Two parallel rods carry the carriage of an air slide and also tie its end blocks together. Each block has a 15.875 mm seat, 5 mm deep, and the seat floors are 441.8 mm apart, which leaves 431.8 mm free between the blocks. An M8 x 20 cap screw comes through a 5.55 mm web at each end to hold the rod. Bronze bushes with a fitted bore of 15.905 mm and urethane wipers run along it at up to 400 mm/s, in dusty halls. The worst load is 63 N per rod at mid-span, where it may sag 0.3 mm. The yearly need is 2,000.

Sag checks the diameter. Taken as simply supported, a 15.8 mm steel rod bends 63 x 431.8³ / (48 x 205,000 x 3,071) = 0.17 mm. A 12.7 mm rod would bend 0.40 mm, over the limit.

Dust and wipers call for a hard surface, so I use hardened shaft steel, ground and hard chromed. The steel is 15.815 mm across before plating, which leaves 0.06 mm on the diameter for the chrome and the fit in the 15.875 mm seats.

The rod is 441.8 mm long, so its faced ends bear on the seat floors and set the distance between the blocks. Each end is tapped M8, 18 mm deep in a 22 mm drilling; the screw reaches in 14.45 mm and can't bottom. A 0.5 mm chamfer leads the rod into seats, bushes and wipers.

The model, in CadQuery:

```python
"""Guide rod."""

import math
import cadquery as cq

INCH = 25.4
M8 = (8, 1.25, 6.8)
STROKE = 13 * INCH
CARRIAGE_L = 79.4
BUMPER_L = 9.6
WASHER_T = 1.5
SPAN = STROKE + CARRIAGE_L + 2 * (BUMPER_L + WASHER_T)
LEAD = 0.5  # lead-in chamfer
BREAK = 0.3  # broken edge
ROD_FIT = 5 / 8 * INCH  # the seats
ROD_D = ROD_FIT - 0.06  # before the chrome
ROD_IN = 5
ROD_L = SPAN + 2 * ROD_IN
ROD_TAP, ROD_DRILL = 18, 22


def tapped(thread, depth, drilled, lead=BREAK, point=140):
    """A tapped hole up from the origin, with a chamfered mouth and the drill's cone."""
    r, drill_r = thread[0] / 2, thread[2] / 2
    cone = drill_r / math.tan(math.radians(point / 2))
    return (
        cq.Workplane("XZ")
        .polyline([
            (0, 0),
            (r + lead, 0),
            (r, lead),
            (r, depth),
            (drill_r, depth),
            (drill_r, drilled),
            (0, drilled + cone),
        ])
        .close()
        .revolve(360, (0, 0, 0), (0, 1, 0))
    )


tap = tapped(M8, ROD_TAP, ROD_DRILL)

rod = (
    cq.Workplane("XY")
    .circle(ROD_D / 2)
    .extrude(ROD_L)
    .edges("%CIRCLE")
    .chamfer(LEAD)
    .cut(tap)
    .cut(tap.mirror("XY", (0, 0, ROD_L / 2)))
)

result = rod
```
